A thumb switch frees the stopper under a hi-hat cymbal. Design its sliding member: 7 mm of travel toward +x, staying put at both ends, 5 to 30 N to throw. Datum: stem axis, z 0 at the stopper's underside, locked position.

It slides through a 26.6 mm round housing whose side walls span x -5.7 to 5.7. The tunnel's floor is at z 5.5, its roof at 14.7. Beyond x -5.7 the housing is open down to z 0. Above z 10.5 the walls are 20 mm apart. Below that they are 22.4 mm apart at the ends and still 22.3 mm at x -3.5 and 3.5, and from there narrow straight to 20 mm at x 0. An 11 mm stem passes through in both positions.

It carries a steel plate, 2.5 mm thick and 17 mm wide, top at z 14.5, from x -19.6 to 12.6, held by an M2 x 6 screw from below at x -16.6 (head 4 x 1.6 mm). A separate cap closes the +x end from x 5.7. Yearly need: 10,000.

The switch needs a spring, a guide and a button, and acetal can be all three in one moulding: it is springy and slides well on other plastics.

A deck 19.6 mm wide runs between the upper walls with 0.2 mm of play each side, split by an 11.4 mm gap for the stem. The plate lies in a recess in its top.

Under the deck, freed by a 1 mm slit, two fingers taper from 1.8 to 1.1 mm. Each has a round bump that rides on the narrowing wall. The bump is bent 1.2 mm at the peak and only about 0.1 mm at either end, so the slider is thrown toward the nearer end and rests there lightly. Force and finger life are to be tested.

The button starts at x -12.7, so it meets the housing's wall after exactly 7 mm. Two blind holes core out its thick body, and a stepped hole takes the screw.

The model, in CadQuery:

```python
"""Slider."""

from math import hypot, radians, sqrt, tan
import cadquery as cq

DRAFT = 1
SLOPE = tan(radians(DRAFT))
WALL_X = 5.7  # the side walls end here and stop the switch
TUNNEL_Z = 5.5
ROOF_Z = 14.7
PEAK_W = 20  # the tunnel's walls rise to a peak beside the fingers, which throws the switch to either end
PLAY = 0.2
THROW = 7
BUTTON_R = 13.7
BUTTON_Z = 2.6
SLIDER_TOP = ROOF_Z - PLAY
SLIDER_W, DECK_T, SLIT, RAIL_T = PEAK_W - 2 * PLAY, 3.5, 1, 1.2
FINGER_T, FINGER_TIP, BUMP_R, BUMP_H = 1.8, 1.1, 1.2, 1.4  # two tapered fingers, bent 0.1 at the ends and 1.2 on the peaks
PLATE_T = 2.5
PLATE_W = 17
PLATE_END = 12.6
PLATE_NOSE = (9.4, 3)
SCREW_X, SCREW_D, SCREW_L, SCREW_SHORT = 9.6, 2, 6, 0.4  # the tip stays below the plate's top
SCREW_HEAD_D = 4
CORE_X, CORE_Y, CORE_D = 9, 5.6, 3.6
PLATE_Z, RAIL_Z, SCREW_Z = SLIDER_TOP - PLATE_T, TUNNEL_Z + PLAY, SLIDER_TOP - SCREW_SHORT - SCREW_L
PLATE_HALF = [(PLATE_NOSE[0], -PLATE_W / 2, 2), (PLATE_END, -PLATE_NOSE[1], 6), (PLATE_END, PLATE_NOSE[1], 6), (PLATE_NOSE[0], PLATE_W / 2, 2)]
PLATE_OUTLINE = PLATE_HALF + [(-THROW - x, -y, r) for x, y, r in PLATE_HALF]
STEM_D = 11
STEM_HOLE = STEM_D + 2 * PLAY


def plate(margin=0):
    """The plate with rounded corners, grown by the margin in plan."""
    outline = cq.Workplane("XY", origin=(0, 0, PLATE_Z)).polyline([c[:2] for c in PLATE_OUTLINE]).close()
    if margin:
        outline = outline.offset2D(margin, "intersection")
    body = outline.extrude(PLATE_T)
    for x, y, r in PLATE_OUTLINE:
        corner = cq.selectors.NearestToPointSelector((x, y, PLATE_Z + PLATE_T / 2))
        body = body.edges("|Z").edges(corner).fillet(r + margin)
    return body


def button(bottom):
    """One end of the switch: a segment with a screw seat and two core holes."""
    corner_r = 1
    corner_x = WALL_X + corner_r
    corner_y = sqrt((BUTTON_R - corner_r) ** 2 - corner_x**2)
    scale = BUTTON_R / hypot(corner_x, corner_y)
    rim_x, rim_y = corner_x * scale, corner_y * scale
    end = (
        cq.Workplane("XY", origin=(0, 0, SLIDER_TOP))
        .moveTo(WALL_X, corner_y)
        .lineTo(WALL_X, -corner_y)
        .tangentArcPoint((rim_x, -rim_y), relative=False)
        .threePointArc((BUTTON_R, 0), (rim_x, rim_y))
        .tangentArcPoint((WALL_X, corner_y), relative=False)
        .close()
        .extrude(bottom - SLIDER_TOP, taper=0.6)
        .faces("<Z")
        .edges()
        .fillet(0.7)
    )
    head, shank = SCREW_HEAD_D / 2 + 0.15, SCREW_D / 2 + 0.15
    screw = (
        cq.Workplane("XZ", origin=(SCREW_X, 0, SCREW_Z))
        .polyline([(0, -SCREW_Z), (head + SCREW_Z * SLOPE, -SCREW_Z), (head, 0), (shank, 0), (shank + SCREW_L * SLOPE, SCREW_L + 1), (0, SCREW_L + 1)])
        .close()
        .revolve(360, (0, 0), (0, 1))
    )
    cores = (
        cq.Workplane("XY", origin=(0, 0, PLATE_Z))
        .pushPoints([(CORE_X, y) for y in (-CORE_Y, CORE_Y)])
        .circle(CORE_D / 2)
        .extrude(bottom + 2 - PLATE_Z, taper=DRAFT)
    )
    return end.cut(screw).cut(cores)


FINGER_ROOT, BUMP_X = -THROW - WALL_X, -THROW / 2

length, deck_z = THROW + 2 * WALL_X, SLIDER_TOP - DECK_T
root, tip, y = FINGER_ROOT - 0.5, BUMP_X + BUMP_R + 0.2, SLIDER_W / 2

deck = cq.Workplane("XY", origin=(root, STEM_HOLE / 2, deck_z)).box(
    length + 0.5, (SLIDER_W - STEM_HOLE) / 2, DECK_T, centered=False
)
rail = (
    cq.Workplane("XY", origin=(root, STEM_HOLE / 2, deck_z))
    .rect(length + 0.5, RAIL_T, centered=False)
    .extrude(RAIL_Z - deck_z, taper=DRAFT)
)

# Detent finger
finger_h = RAIL_Z + PLAY + SLIT - deck_z
finger = (
    cq.Workplane("XY", origin=(0, 0, deck_z - SLIT))
    .polyline([(root, y - FINGER_T), (tip, y - FINGER_TIP), (tip, y), (root, y)])
    .close()
    .extrude(finger_h, taper=0.6)
)
bump = (
    cq.Workplane("XY", origin=(BUMP_X, y + BUMP_H - BUMP_R, deck_z - SLIT))
    .circle(BUMP_R)
    .extrude(finger_h, taper=0.6)
)

side = deck.union(rail).union(finger.union(bump))
slider = (
    button(BUTTON_Z)
    .rotate((0, 0, 0), (0, 0, 1), 180)
    .translate((-THROW, 0, 0))
    .union(side)
    .union(side.mirror("XZ"))
    .cut(plate(0.1))
)

result = slider
```
